This piece guides and stops six RJ45 plugs in a row at 15.5 mm, and holds their contact inserts. Depths run from the port face, heights from the module's middle.

The metal face's openings are 11.9 x 6.8 with floors 6.5 up, keyways above to 16.3. From 15.1 up the metal reaches 2.4 deep, as a ledge that the plugs' latches catch behind. Plug bodies stop 8.5 deep, noses at 11, with a 50 N push.

The board's top is 2.2 up, with 3.25 holes 31 each side, 7 deep.

Inserts enter from behind. They are 10 wide, with runners 0.45 proud, undersides 3.1 up, and hooks 3.7 to 4.9 up that catch 3.9 deep, 6.85 out. Their spring tips must be held 8.9 up.

A shield lies in front, to 1.5 deep. Its fingers reach 6.3 either side of each port, and five anchors, 2.0 x 0.2, enter between ports 13.1 up, to 5 deep. V-0 plastic; 80,000 a year.

PBT-GF30 V0, injection moulded, suits 80,000 a year. Ports, insert rails and anchor pockets all run along the plug's axis, so the mould needs no side cores for them.

Behind its lead-in each port starts at 12.05 x 6.85, slightly larger than the metal opening, so the plug does not catch on a step. The plug stops on two upper corners, 2.8 x 1.4 each: 50 / (2 × 2.8 × 1.4) = 6.4 MPa.

Below, ledges 3.0 up lie just under the insert's runners, and a roof 8.9 up holds down the spring tips. If plug pressure lifts the housing, the ledges meet the runners within 0.1 and stop it. Shoulders 4.0 deep catch the hooks.

The anchor pockets are 1.85 wide, so the shield's 2.0 anchors bite. Two hexagonal posts, 3.35 over the corners, crush into the 3.25 holes. Thick partitions are cored from both ends to even out the walls.

The model, in FreeCAD:

```python
"""Jack housing."""

import FreeCAD as App
import Part
from FreeCAD import Vector
from math import cos, radians, sin, tan

PORTS, PORT_PITCH, PORT_W, PORT_H, FLOOR = 6, 15.5, 11.9, 6.8, 6.5
CATCH_Y, STOP_Y, NOSE_Y = 2.4, 8.5, 11
LEAD_IN = 0.25
LEAD_ANGLE = 30
ROOM = (97.3, 34.6)
LAND = 0.3
BOARD = (97, 31.8, 1.2)
BOARD_Z = 1
BOARD_TOP = BOARD_Z + BOARD[2]
POST_HOLE = 3.25
TAIL_END = 0.5
CONTACT_T = 0.4
CONTACT_R = 0.8
KNEE_Z = 3.05
SPRING_L, SPRING_ANGLE, PRELOAD = 9.4, 19.5, 0.4  # drawn free; the housing holds the tip down by the preload
SPRING_TOP = KNEE_Z + 2 * CONTACT_R + CONTACT_T + (CONTACT_R + CONTACT_T) * cos(radians(SPRING_ANGLE)) + SPRING_L * sin(radians(SPRING_ANGLE))
JACK_FRONT, JACK_BACK, JACK_TOP, JACK_WALL, JACK_DRAFT, JACK_PLAY = 1.6, 12, 14.5, 0.9, 0.5, 0.15
KEYWAY_W, KEYWAY_TOP, PORT_PLAY = 6.5, 16.2, 0.05
POST_X, POST_Y, POST_PRESS = 2 * PORT_PITCH, 7, 0.1
POCKET_W, GUIDE_H, PRELOAD_Z = 13.4, 1.4, SPRING_TOP - PRELOAD
INSERT_W = 10
INSERT_TOP = 4.9
HOOK_X = 6.35
HOOK_H = 1.2
HOOK_Y = 3.9
HOOK_BARB = 0.5
SNAP_PLAY = 0.1
RUNNER, RUNNER_Z, RUNNER_PLAY = 0.45, 3.1, 0.1  # the insert's runners bear on the housing, and hold the springs up to the plug
MULLION_W = 2
ANCHOR_Z, ANCHOR_END, ANCHOR_BITE, ANCHOR_POCKET_H = 13.1, 5, 0.15, 1  # each inner mullion is anchored in the housing, so that it cannot twist
SIDES = (1, -1)


def row(count, pitch):
    return [(i - (count - 1) / 2) * pitch for i in range(count)]


PORT_XS = row(PORTS, PORT_PITCH)
MULLION_XS = row(PORTS + 1, PORT_PITCH)
JACK_W = PORTS * PORT_PITCH


def prism(y0, y1, size, at=((0, 0),), taper=0):
    """Rectangles at the places (x, z), extruded from y0 to y1 and narrowing by the taper."""
    inset = slope(abs(y1 - y0), taper)
    start = (y0, size[0] / 2, size[1] / 2)
    end = (y1, size[0] / 2 - inset, size[1] / 2 - inset)
    (ya, wa, ha), (yb, wb, hb) = sorted((start, end))
    return Part.Compound([
        Part.makeWedge(x - wa, ya, z - ha, z - hb, x - wb, x + wa, yb, z + ha, z + hb, x + wb)
        for x, z in at
    ])


def slope(depth, angle):
    return depth * tan(radians(angle))


def ports(y0, y1, width, z0, z1, xs=PORT_XS, taper=JACK_DRAFT):
    return prism(y0, y1, (width, z1 - z0), [(x, (z0 + z1) / 2) for x in xs], taper=taper)


floor, roof = FLOOR - PORT_PLAY / 2, FLOOR + PORT_H + PORT_PLAY / 2
groove = (INSERT_TOP - HOOK_H - JACK_PLAY, INSERT_TOP + JACK_PLAY)

housing = ports(POST_Y, JACK_FRONT, JACK_W, BOARD_TOP, JACK_TOP, [0]).fuse(
    ports(POST_Y, JACK_BACK, JACK_W, BOARD_TOP, JACK_TOP, [0])
)
for end in JACK_FRONT, JACK_BACK:
    housing = housing.fuse(ports(POST_Y, end, KEYWAY_W + 2 * JACK_WALL, roof, KEYWAY_TOP + JACK_WALL))

housing = (
    housing
    .cut(prism(0, CATCH_Y + LAND, (JACK_W, ROOM[1]), [(0, ROOM[1] / 2 + JACK_TOP + LAND)]))  # clears the ledge
    .cut(ports(JACK_FRONT, STOP_Y, PORT_W + JACK_PLAY, floor, roof))  # the plug stops on the two upper corners
    .cut(ports(JACK_FRONT, NOSE_Y, PORT_W + JACK_PLAY, floor, roof - GUIDE_H))
    .cut(ports(JACK_FRONT, JACK_FRONT + 2 * LEAD_IN, PORT_W + JACK_PLAY + 2 * LEAD_IN, floor - LEAD_IN, roof + LEAD_IN, taper=LEAD_ANGLE))
    .cut(ports(JACK_FRONT, NOSE_Y, KEYWAY_W, FLOOR + GUIDE_H, KEYWAY_TOP))
    .cut(ports(JACK_FRONT, NOSE_Y, POCKET_W, floor + GUIDE_H, roof - GUIDE_H))  # room for the shield's fingers
    .cut(ports(JACK_FRONT, JACK_BACK, INSERT_W + 2 * JACK_PLAY, 0, PRELOAD_Z + slope(JACK_BACK - JACK_FRONT, JACK_DRAFT)))  # this roof preloads the springs
    .cut(ports(JACK_FRONT, JACK_BACK, 2 * (HOOK_X + JACK_PLAY), *groove))  # rails for the insert
    .cut(ports(JACK_FRONT, JACK_BACK, INSERT_W + 2 * (RUNNER + JACK_PLAY), RUNNER_Z - RUNNER_PLAY, INSERT_TOP))  # ledges for its runners
    .cut(ports(JACK_FRONT, HOOK_Y + SNAP_PLAY, 2 * (HOOK_X + HOOK_BARB) + SNAP_PLAY, *groove))  # shoulders for its hooks
)
for end, s in zip((JACK_BACK, JACK_FRONT), SIDES):  # the partitions are cored from both ends
    housing = housing.cut(ports(end, POST_Y + s * JACK_WALL / 2, GUIDE_H, groove[1], FLOOR + 1, xs=MULLION_XS[1:-1]))
housing = housing.cut(
    ports(JACK_FRONT, ANCHOR_END, MULLION_W - ANCHOR_BITE, ANCHOR_Z - ANCHOR_POCKET_H / 2, ANCHOR_Z + ANCHOR_POCKET_H / 2, xs=MULLION_XS[1:-1])
)  # pockets for the shield's anchors

# posts, whose corners crush in the board's holes
posts = []
for s in SIDES:
    radius = (POST_HOLE + POST_PRESS) / 2
    corners = [
        Vector(s * POST_X + radius * cos(radians(60 * i)), POST_Y + radius * sin(radians(60 * i)), TAIL_END)
        for i in range(6)
    ]
    hexagon = Part.Face(Part.makePolygon(corners + corners[:1]))
    post = hexagon.extrude(Vector(0, 0, BOARD_TOP - TAIL_END + LAND))
    tip = min(post.Faces, key=lambda face: face.CenterOfMass.z)
    posts.append(post.makeChamfer(LAND, tip.Edges))

result = housing.fuse(posts).removeSplitter()
Part.show(result)
```
